- Joins a drone's spray tank to its suction hose and comes off by hand for cleaning the strainer. Datum: the face that presses the strainer's rim; up is toward the tank.
- Tank spigot: 32 mm external thread, 2 mm pitch. Its mouth stands at +1.7 mm and its flange at +15.7 mm.
- Strainer rim: rubber, 29 mm across, 2 mm thick.
- Hose elbow, from below: G1/4 stud, 8 mm long, sealing with its own O-ring on a 19 mm flat. It must not touch the strainer.
- Pressure: under 0.1 bar.
- Wet hands, crop chemicals, grit.
- Yearly: 200.

Two threads have to share an axis, and one is undone often by wet hands. Acetal machines to a clean thread and runs smoothly on the plastic spigot. Both threads are cut in one chucking. Strong acids and chlorine attack acetal, so cleaning agents need checking.

The floor is 9 mm thick, so the 8 mm stud ends 1 mm short of the strainer. Its underside is flat for the elbow's O-ring.

The skirt rises 14 mm and stays 1.7 mm clear of the spigot's flange, so tightening always lands on the rubber rim. A relief 32.6 mm wide takes up the first 4 mm, and the thread runs from there to the top. More than four turns engage, plenty for this pressure.

The outside is 44 mm with eight milled flutes for grip. They go down to 38 mm, which leaves 3 mm of wall outside the thread.

CAD program (CadQuery, mm):

```python
"""Outlet cap. z = 0 is the floor that presses the strainer's rim; the G1/4 port takes the elbow."""

import cadquery as cq

OUTLET_D = 32
OUTLET_CAP_D = 44
OUTLET_CAP_DEPTH = 14
OUTLET_CAP_FLOOR = 9
OUTLET_FLUTES, OUTLET_FLUTE_R, OUTLET_FLUTE_ROOT = 8, 5.5, 38  # for a wet hand
OUTLET_RELIEF = (32.6, 4)
PORT_THREAD = (13.16, 1.337)  # G1/4


def turned(*points):
    """A round piece about z from its half section, as (diameter, z)."""
    return (
        cq.Workplane("XZ")
        .polyline([(d / 2, z) for d, z in points])
        .close()
        .revolve(360, (0, 0), (0, 1))
    )


low, top, port = -OUTLET_CAP_FLOOR, OUTLET_CAP_DEPTH, PORT_THREAD[0]
cap = turned(
    (port, low),
    (OUTLET_CAP_D - 2, low),
    (OUTLET_CAP_D, low + 1),
    (OUTLET_CAP_D, top),
    (OUTLET_D, top),
    (OUTLET_D, OUTLET_RELIEF[1]),
    OUTLET_RELIEF,
    (OUTLET_RELIEF[0], 0),
    (port, 0),
)
flutes = (
    cq.Workplane("XY")
    .workplane(offset=low)
    .polarArray(OUTLET_FLUTE_ROOT / 2 + OUTLET_FLUTE_R, 0, 360, OUTLET_FLUTES)
    .circle(OUTLET_FLUTE_R)
    .extrude(top - low)
)

result = cap.cut(flutes)
```
